Fixed housing of an air-driven slide table. Positions in mm from rear face, base and middle plane.

- Two 25 mm pistons, 17 up, ±18 across, sweep from 31.5 to 126.5 and enter from the rear with seals fitted.
- 26 mm closures press outward on DIN 472 rings, whose inner faces are at 18 and 145.5.
- G1/8 ports at 31 and 131 on one flank, each feeding both bores at up to 0.7 MPa.
- Ball guide on top, 33 up: M8 screws from below at 94, 121.5 and 149 on the middle line; 4 mm pins at (99.5, -6) and (143.5, 6).
- Deck screws on that line at 22, 72, 137: M8 from below or M6 from above; 6 mm dowels at 72, 137, 34.5 toward the ports.
- Stop brackets: port flank, 42 out, M8 at 152.5, 8.5 and 25 up, 800 N; rear face, M6 at 6.5 and 26 up, 0 and 36 toward the ports.
- 4 mm round switches along the other flank.
- The moving end plate stops at 167.
- 1,500 a year; some tooling money.

The long features all run one way, so an extruded 6063-T6 section gives bores, switch grooves and base channels at once. It is sawn to 166 mm, which leaves 1 mm to the end plate. The faces are machined, the bores honed and the whole hard anodised.

The base stands on a middle rib and two pads, with 2 mm channels between them. Under the rear port the bore is undercut to 26.2 mm, with ramps that keep the entering seals off the air holes. The wall toward the base is 1.9 mm there, and its hoop stress only 0.7 × 13.1/1.9 = 4.8 MPa.

A 5 mm drilling at each port crosses the web to the second bore. It starts from the switch flank, and its outer end is sized for a pressed ball. The guide screws pass through the 11 mm web between the bores, with 1.3 mm of wall to either side in the pressurised length. The bracket's threads break into a bore mouth, but outside its retaining ring, where there is no pressure.

CAD program (FreeCAD, mm):

```python
"""Body, lying on its switch flank: x runs from the rear face, y from the base, z from the middle plane up toward the ports."""

import math
import FreeCAD as App
import Part
from FreeCAD import Vector

BORE_D, BORE_Y, BORE_PITCH = 25, 17, 36
EDGE = 0.3  # broken edges
LEAD = 0.5  # lead-in chamfers
SEAL_RAMP = 30  # degrees, where seals enter the bores and slide onto the rods
BODY_L, BODY_H, BODY_W = 166, 33, 84
FLANK = BODY_W / 2
BASE_CHAMFER, TOP_CHAMFER = 2, 3
RIB_W, PAD_W, RELIEF_DEPTH, RELIEF_SLOPE = 17, 13, 2, 2.5  # the base stands on a middle rib and two pads
PROFILE_R = 0.5
SWITCH_D, SWITCH_MOUTH, SWITCH_SINK, SWITCH_PITCH = 4.4, 3.2, 2.8, 15  # grooves for 4 mm round switches
PORT_X = (31, 131)
CROSS_X = (31, 129.6)  # air crosses the web clear of the holes in it
MOUNT_X = (22, 72, 137)
DOWEL_D, DOWEL_DEPTH, DOWEL_SLOT, DOWEL_Z = 6, 5, 7, 34.5  # 6 H9 hole and slot for ISO 8734 dowels
PLUG_D = 5.5
MOUTH_D = 26
RING_D, RING_T, RING_GROOVE_W = 27.2, 1.2, 1.3  # DIN 472, 26 x 1.2
SEAT_PLAY = 0.25  # end play that lets a ring into its groove; the air holds each closure out against its ring
FLANGE_L = 2.5
RAMP_L = (MOUTH_D - BORE_D) / 2 / math.tan(math.radians(SEAL_RAMP))
CAP_X = 18
UNDERCUT_D, UNDERCUT_W = 26.2, 5.5
UNDERCUT_X = [PORT_X[0] + s * UNDERCUT_W / 2 for s in (-1, 1)]
COVER_X = 130
COVER_L = 13
SUPPORT_X = COVER_X + COVER_L
SUPPORT_L = 2.5
RING_X = (CAP_X - RING_T, SUPPORT_X + SUPPORT_L)
REAR_MOUTH = (RING_X[0], CAP_X + FLANGE_L + SEAT_PLAY)  # depths of the ring groove and of the seat
FRONT_MOUTH = (BODY_L - RING_X[1] - RING_T, BODY_L - SUPPORT_X + FLANGE_L + SEAT_PLAY)
GUIDE_X = 121.5
GUIDE_SCREW_PITCH = 27.5
GUIDE_PINS = ((-22, -6), (22, 6))  # (x, z) from the block's middle: far apart, they keep it parallel to the bores
PIN_D, PIN_L = 4, 12  # ISO 8752 spring pins
FRONT_X = 144.5
FRONT_T = 16
FRONT_H = 16
REAR_FOOT_T = 9
REAR_SCREW_Y = (6.5, 26)
FRONT_SCREW_L = 20
M6_SCREW_L = 20
FRONT_HEAD_SINK = 8
SIDES = (1, -1)
BORES_Z = [s * BORE_PITCH / 2 for s in SIDES]
G_EIGHTH = 9.728  # G1/8 to ISO 228
THREADS = {6: (1, 5), 8: (1.25, 6.8), G_EIGHTH: (0.907, 8.8)}  # pitch, tap drill
DRILL_POINT = 140
FACING = {"+X": Vector(1, 0, 0), "-X": Vector(-1, 0, 0), "+Y": Vector(0, 1, 0),
          "-Y": Vector(0, -1, 0), "+Z": Vector(0, 0, 1), "-Z": Vector(0, 0, -1)}


class Holes:
    """Like holes in the face that looks toward side. Depths count from that face and leave out the drill's point."""

    def __init__(self, side, points, d, depth, tapped=0, counterbore=(), through=False, flat=False, mouth=EDGE, far_mouth=EDGE):
        self.side = side
        self.points = points
        self.d = d
        self.depth = depth
        self.tapped = tapped  # how deep the tap's tip goes; d is then the thread's major diameter
        self.counterbore = counterbore  # diameter, depth
        self.through = through
        self.flat = flat
        self.mouth = mouth
        self.far_mouth = far_mouth  # of a through hole

    @property
    def drill(self):
        return THREADS[self.d][1] if self.tapped else self.d

    @property
    def point(self):
        return 0 if self.flat else self.drill / 2 / math.tan(math.radians(DRILL_POINT / 2))


def thread_for(d, entered):
    """The depths for a screw that enters so far: full thread to 0.5 beyond it, 2 pitches for the tap's lead, 1.5 for chips."""
    pitch = THREADS[d][0]
    tapped = entered + 0.5 + 2 * pitch
    return {"d": d, "tapped": tapped, "depth": round(tapped + 1.5 * pitch, 1)}


GUIDE_SCREW_X = [k * GUIDE_SCREW_PITCH for k in (-1, 0, 1)]
FRONT_SCREW_Y = (8.5, 25)
REAR_SCREWS = [(y, z) for z in (BORE_PITCH, 0) for y in REAR_SCREW_Y]  # round the upper bore
PORTS = Holes("+Z", [(x, BORE_Y, FLANK) for x in PORT_X], G_EIGHTH, 10.2, tapped=8.8, flat=True, mouth=0.4)  # a bottoming tap leaves the 7.4 of ISO 16030
ORIFICES = Holes("+Z", PORTS.points, 2, 12.5)
CROSS_WAYS = Holes("-Z", [(x, BORE_Y, -FLANK) for x in CROSS_X], 5, 48.5, counterbore=(PLUG_D - 0.03, 5.2))
MOUNTS = Holes("-Y", [(x, 0, 0) for x in MOUNT_X], 8, BODY_H, tapped=13, through=True)
MOUNT_SEATS = Holes("+Y", [(x, BODY_H, 0) for x in MOUNT_X], 11, 6.5, flat=True)  # for M6 through bolts
GUIDE_BOLTS = Holes("-Y", [(GUIDE_X + x, 0, 0) for x in GUIDE_SCREW_X], 8.4, BODY_H, counterbore=(14, 8.5), through=True)
BODY_PINS = Holes("+Y", [(GUIDE_X + x, BODY_H, z) for x, z in GUIDE_PINS], PIN_D, PIN_L / 2)
FRONT_THREADS = Holes("+Z", [(FRONT_X + FRONT_T / 2, y, FLANK) for y in FRONT_SCREW_Y],
                      **thread_for(8, FRONT_SCREW_L - FRONT_H + FRONT_HEAD_SINK), flat=True)  # they open into the upper bore's mouth, outside its ring
REAR_THREADS = Holes("-X", [(0, y, z) for y, z in REAR_SCREWS], **thread_for(6, M6_SCREW_L - REAR_FOOT_T), flat=True)
BODY_DOWELS = [(MOUNT_X[2], 0, DOWEL_Z), (MOUNT_X[1], 0, DOWEL_Z)]  # the hole, the slot


def turned(*profile, angle=360):
    """The solid of a profile of (radius, z) about the z axis."""
    points = [Vector(r, 0, z) for r, z in profile]
    face = Part.Face(Part.makePolygon(points + points[:1]))
    return face.revolve(Vector(0, 0, 0), Vector(0, 0, 1), angle)


def placed(shape, side, points):
    """Copies of a shape at the points, with its z axis toward side."""
    turn = App.Rotation(Vector(0, 0, 1), FACING[side])
    return [shape.transformed(App.Placement(Vector(*p), turn).toMatrix()) for p in points]


def drill(part, *patterns):
    """Cuts patterns of holes into the part."""
    for h in patterns:
        steps = [h.counterbore] if h.counterbore else []
        steps += [(h.d, h.tapped)] if h.tapped else []
        steps += [(h.drill, h.depth)] if h.depth > h.tapped else []
        profile, top = [(0, 0), (steps[0][0] / 2 + h.mouth, 0)], h.mouth
        for d, depth in steps:
            profile += [(d / 2, -top), (d / 2, -depth)]
            top = depth
        if h.through:
            profile[-1:] = [(d / 2, h.far_mouth - h.depth), (d / 2 + h.far_mouth, -h.depth)]
        hole = turned(*profile, (0, -h.depth - (0 if h.through else h.point)))
        part = part.cut(placed(hole, h.side, h.points))
    return part


def dowel_seats(part, side, hole, slot):
    """Cuts a locating hole and a slot along x, both chamfered, into the part."""
    r, travel = DOWEL_D / 2, DOWEL_SLOT - DOWEL_D
    wall = [(0, r + LEAD), (-LEAD, r), (-DOWEL_DEPTH, r)]
    points = [Vector(-travel / 2, y, z) for z, y in mirrored(wall)]
    middle = Part.Face(Part.makePolygon(points + points[:1])).extrude(Vector(travel, 0, 0))
    end = turned((0, 0), *[(y, z) for z, y in wall], (0, -DOWEL_DEPTH), angle=180)
    ends = [end.rotated(Vector(0, 0, 0), Vector(0, 0, 1), -90 * s).translated(Vector(s * travel / 2, 0, 0)) for s in SIDES]
    seat = middle.multiFuse(ends).removeSplitter()
    part = part.cut(placed(seat, side, [slot]))
    return drill(part, Holes(side, [hole], DOWEL_D, DOWEL_DEPTH, flat=True, mouth=LEAD))


def mirrored(half):
    """A whole outline in (y, z) from its upper half."""
    return half + [(y, -z) for y, z in reversed(half)]


def switch_groove(y):
    """A round groove with a narrower mouth, open to the lower flank."""
    r, half, z = SWITCH_D / 2, SWITCH_MOUTH / 2, SWITCH_SINK - FLANK
    neck = z - math.sqrt(r ** 2 - half ** 2)
    left, right = Vector(0, y - half, neck), Vector(0, y + half, neck)
    arc = Part.Arc(left, Vector(0, y, z + r), right).toShape()
    mouth = Part.makePolygon([right, Vector(0, y + half, -FLANK), Vector(0, y - half, -FLANK), left])
    return Part.Face(Part.Wire([arc] + mouth.Edges)).extrude(Vector(BODY_L, 0, 0))


def extrusion():
    """The body's extrusion, with its switch grooves and bores."""
    rib, pad = RIB_W / 2, FLANK - PAD_W
    outline = mirrored([(BODY_H, FLANK - TOP_CHAMFER), (BODY_H - TOP_CHAMFER, FLANK), (BASE_CHAMFER, FLANK),
                        (0, FLANK - BASE_CHAMFER), (0, pad), (RELIEF_DEPTH, pad - RELIEF_SLOPE),
                        (RELIEF_DEPTH, rib + RELIEF_SLOPE), (0, rib)])
    points = [Vector(0, y, z) for y, z in outline]
    solid = Part.Face(Part.makePolygon(points + points[:1])).extrude(Vector(BODY_L, 0, 0))
    solid = solid.cut([switch_groove(BORE_Y + s * SWITCH_PITCH / 2) for s in SIDES])
    edges = []
    for e in solid.Edges:
        c = e.CenterOfMass
        lengthwise = abs(c.x - BODY_L / 2) < 1e-5
        if lengthwise and (abs(abs(c.z) - FLANK) < 1e-5 or abs(c.y - RELIEF_DEPTH) < 1e-5):
            edges.append(e)
    solid = solid.makeFillet(PROFILE_R, edges)
    return solid.cut([Part.makeCylinder(BORE_D / 2, BODY_L, Vector(0, BORE_Y, z), Vector(1, 0, 0)) for z in BORES_Z])


def bore_mouth(ring, seat):
    """The end of a bore: lead-in, ring groove, and a ramp on which the closure seats."""
    r = MOUTH_D / 2
    return turned((0, 0), (r + LEAD, 0), (r, -LEAD), (r, -ring), (RING_D / 2, -ring), (RING_D / 2, -ring - RING_GROOVE_W),
                  (r, -ring - RING_GROOVE_W), (r, -seat), (BORE_D / 2, -seat - RAMP_L), (0, -seat - RAMP_L))


def bore_undercut():
    """It lies under the rear port; depths count from the rear face."""
    near, far = UNDERCUT_X
    run = (UNDERCUT_D - BORE_D + 2 * LEAD) / 2 / math.tan(math.radians(SEAL_RAMP))
    inside, outside = BORE_D / 2 - LEAD, UNDERCUT_D / 2
    return turned((0, run - near), (inside, run - near), (outside, -near), (outside, -far), (inside, -far - run), (0, -far - run))


body = extrusion()
for x, side, depths in ((0, "-X", REAR_MOUTH), (BODY_L, "+X", FRONT_MOUTH)):
    body = body.cut(placed(bore_mouth(*depths), side, [(x, BORE_Y, z) for z in BORES_Z]))
body = body.cut(placed(bore_undercut(), "-X", [(0, BORE_Y, z) for z in BORES_Z]))
body = drill(body, PORTS, ORIFICES, CROSS_WAYS, MOUNTS, MOUNT_SEATS, GUIDE_BOLTS, BODY_PINS, FRONT_THREADS, REAR_THREADS)
body = dowel_seats(body, "-Y", *BODY_DOWELS)

result = body.removeSplitter()
Part.show(result)
```
